Inside a robot controller, this part is both floor and back wall, welded between two end walls 427 mm apart whose flanges leave 196 mm of depth. From the floor's centre, x forward and y to the left, it carries a power supply at x = -48 (2.6 kg, M4 pattern 44 x 220 mm) and a computer at x = 40 (3.2 kg, 56 x 210 mm), whose 42 x 178 mm socket panel looks down through the floor. A mains gland at (10, -160) and a cable socket at (0, 165) need 20.5 mm holes. On the back wall, with heights from the floor's underside, sit an 80 mm fan at y = -70, 183 mm up, with screws 71.5 mm apart, and two small units 268 mm up, each on two screws side by side: a shunt regulator at y = 0 with screws 122 mm apart, and a fuse at y = 115 with screws 48 mm apart. The hood's top lies 332 mm above the floor's underside. Fifty a year.

Floor and back wall come from one sheet, so the bend carries the load between them and no joint is needed. It is 1.5 mm DC01, laser cut with all its openings and bent on a press brake.

The floor is 196 mm deep, a fit between the end walls' flanges, and 424 mm long, which leaves 1.5 mm at each end for the weld. The back wall rises 329 mm, just under the hood. A 20 mm front lip stiffens the floor's free edge under nearly 6 kg.

The socket opening is 44 x 180 mm, 1 mm larger than the panel on every side. The fan blows through a 76 mm hole in the back wall.

Supply and computer are screwed from below through plain holes. Fan and wall units go into M4 rivet nuts, because the sheet is too thin for threads and the nuts can't be reached from behind once the case is closed.

With only the socket opening and the fan's hole, the tray couldn't be fitted out, so 18 more holes are cut with them: eight of 4.5 mm in the floor for the M4 screws of supply and computer, two of 20.5 mm for gland and cable socket, and eight of 6 mm in the back wall for the rivet nuts, four for the fan and two for each small unit, all at the brief's places.

CAD program (CadQuery, mm):

```python
"""Controller tray, from the middle of the floor's underside: x forward, y up, z to the right, so z is the brief's -y."""

import cadquery as cq

BOX_Y = -185
BOX_Z = 1145
BOX_DEEP = 202
BOX_WIDE = 430
BOX_HIGH = 424
BOX_LEGS = 92
BOX_T = 1.5
FAN_BORE = 76
FAN_Y = -255
FAN_Z = 1420
FAN_BOLTS = 71.5
BOX_GLAND = (10, -160)  # the mains gland and the cable socket in the floor, as the brief's x and y
BOX_SOCKET = (0, 165)
PORT_PANEL = (42, 178)  # the computer's sockets, which look down through the floor

CONTROLLER_UNITS = {"Arm power supply": (-48, (64, 260, 130)), "Arm computer": (40, (76, 250, 190))}

# in the floor: x, z and diameter, for the M4 screws of supply and computer, then for gland and cable socket
FLOOR_HOLES = [(x + sx * (deep / 2 - 10), sz * (wide / 2 - 20), 4.5) for x, (deep, wide, _) in CONTROLLER_UNITS.values() for sx in (-1, 1) for sz in (-1, 1)]
FLOOR_HOLES += [(x, -y, 20.5) for x, y in (BOX_GLAND, BOX_SOCKET)]
# in the back wall: height and z of the M4 rivet nuts, for the fan, then for shunt regulator and fuse
WALL_HOLES = [(FAN_Z - BOX_Z - BOX_LEGS + sy * FAN_BOLTS / 2, BOX_Y - FAN_Y + sz * FAN_BOLTS / 2) for sy in (-1, 1) for sz in (-1, 1)]
WALL_HOLES += [(268, z) for z in (-61, 61, -139, -91)]

half = BOX_DEEP / 2 - 2 * BOX_T
top = BOX_HIGH - BOX_LEGS - 2 * BOX_T
bend = 2 * BOX_T  # outer radius; the inner radius is the thickness

# a bent sheet along z: back wall, floor and front lip
tray = (
    cq.Workplane("XY")
    .moveTo(-half, top)
    .lineTo(-half, bend)
    .tangentArcPoint((-half + bend, 0), relative=False)
    .lineTo(half - bend, 0)
    .tangentArcPoint((half, bend), relative=False)
    .lineTo(half, 20)
    .lineTo(half - BOX_T, 20)
    .lineTo(half - BOX_T, bend)
    .tangentArcPoint((half - bend, BOX_T), relative=False)
    .lineTo(-half + bend, BOX_T)
    .tangentArcPoint((-half + BOX_T, bend), relative=False)
    .lineTo(-half + BOX_T, top)
    .close()
    .extrude((BOX_WIDE - 4 * BOX_T) / 2, both=True)
)

ports = (
    cq.Workplane("XZ")
    .center(CONTROLLER_UNITS["Arm computer"][0], 0)
    .rect(PORT_PANEL[0] + 2, PORT_PANEL[1] + 2)
    .extrude(-BOX_T)
    .edges("|Y")
    .fillet(3)
)
tray = tray.cut(ports)

back = cq.Workplane("YZ", origin=(-half, 0, 0))
fan = back.center(FAN_Z - BOX_Z - BOX_LEGS, BOX_Y - FAN_Y).circle(FAN_BORE / 2).extrude(BOX_T)
rivet_nuts = cq.Workplane("YZ", origin=(-half, 0, 0)).pushPoints(WALL_HOLES).circle(6 / 2).extrude(BOX_T)
tray = tray.cut(fan).cut(rivet_nuts)

for x, z, d in FLOOR_HOLES:
    tray = tray.cut(cq.Workplane("XZ").center(x, z).circle(d / 2).extrude(-BOX_T))

result = tray
```
